Two taper roller bearings share one housing bore of 75 mm, with the thick ends of their outer rings facing each other 4 mm apart. This part keeps them at that distance. At the facing ends the rings are 62 mm inside and 75 mm outside. A cap clamps the whole stack with about 50 kN, which passes through this part, and the inner rings turn with the shaft while it stands still. It lies in grease, goes in by hand after the rear bearing, and 300 are needed a year.

Everything here is about passing 50 kN squarely from one bearing ring to the next. A plain ring turned from C45 does it: 4 mm long, 74.8 mm outside and 66 mm inside. Its end faces measure 973 mm² each, but the bearing rings' outer edges are rounded by about 1.5 mm, so they touch it only from 66 to 72 mm, on 650 mm². The pressure there is 50,000 / 650 = 77 MPa, low for this steel. The two faces have to be parallel, because any wedge would tilt a bearing ring; they are therefore the surfaces to watch on the lathe.

The outside is 0.2 mm smaller than the bore. It drops in by hand and can't jam halfway, and it needs no closer fit because it doesn't centre anything. The inside stands 2 mm back from the edge of the bearing rings, which keeps it away from the rollers and leaves room for grease.

CAD program (CadQuery, mm):

```python
"""Cup spacer."""

import cadquery as cq

BEARING_D = 75
BEARING_GAP = 4

bore = 66
d = BEARING_D - 0.2
length = BEARING_GAP

result = cq.Workplane("XY").circle(d / 2).circle(bore / 2).extrude(length)
```
